- Holds the exchangeable neck on a welding torch. A fitter undoes it by hand at the cell.
- Datum: the end face of the torch body; positive toward the neck, in mm.
- Body: outside thread M24 × 1.5 from 0 to −14. It thickens to 25.9 at −18.
- Neck: its collar, 21 across, stands on the face up to +10. Above that the tube is 15.9 across, and its insulation starts at +13.5.
- The nut must press the collar on the face firmly enough for 350 A to cross there. Finger torque is about 3 N m.
- The nut is live, so an insulating cover with a bore of 29 is bonded over it.
- Hot, with fume and fine spatter.
- 400 a year.

Three newton metres on an M24 thread give roughly 3 / (0.2 × 0.024) = 620 N on the contact face. The thread must run freely to reach that after months of fume. C360 brass doesn't rust, and it turns with a clean fine thread.

Inside there are three diameters. The thread is 15 mm long and takes 13 mm of the body when closed. A 22.5 mm chamber clears the collar. Then a web of 3 mm closes in to 16.4 mm, which slides over the neck's tube and presses on the collar's top. The web bears on about 115 mm², under 6 MPa.

The nut ends at +13 mm, just short of the insulation, and at −13 mm, 5 mm before the body thickens. It therefore always tightens on the collar and nowhere else.

Outside it is a plain 28.96 mm cylinder. The cover gives the grip, so the nut needs no flats or knurl, only a straight face for the glue.

The model, in FreeCAD:

```python
"""Hand nut, in the torch's coordinates: the end face of the torch body, the brief's datum, lies at z = 222, and +z points toward the neck."""

import math
import FreeCAD as App
import Part
from FreeCAD import Vector

LEAD = 0.5  # lead-in chamfer
PLAY = 0.04


def turned(profile):
    """The profile (radius, height), revolved about the z axis."""
    points = [Vector(r, 0, z) for r, z in profile]
    face = Part.Face(Part.makePolygon(points + points[:1]))
    return face.revolve(Vector(0, 0, 0), Vector(0, 0, 1), 360)


def steps(*points):
    """A lathe profile from corners (diameter, height); a third number breaks that corner."""
    profile = []
    for k, (d, z, *size) in enumerate(points):
        if not size:
            profile.append((d / 2, z))
            continue
        for other in (points[k - 1], points[(k + 1) % len(points)]):
            f = size[0] / math.hypot((other[0] - d) / 2, other[1] - z)
            profile.append((d / 2 + f * (other[0] - d) / 2, z + f * (other[1] - z)))
    return profile


TORCH_BODY_Z = (60, 222)
NUT_D = 29
NUT_Z = (209, 235)
COLLAR_TOP = TORCH_BODY_Z[1] + 10
HAND_NUT = steps((24, NUT_Z[0]), (NUT_D - PLAY, NUT_Z[0], LEAD), (NUT_D - PLAY, NUT_Z[1], 1), (16.4, NUT_Z[1]), (16.4, COLLAR_TOP), (22.5, COLLAR_TOP), (22.5, 224), (24, 224))

result = turned(HAND_NUT)
Part.show(result)
```
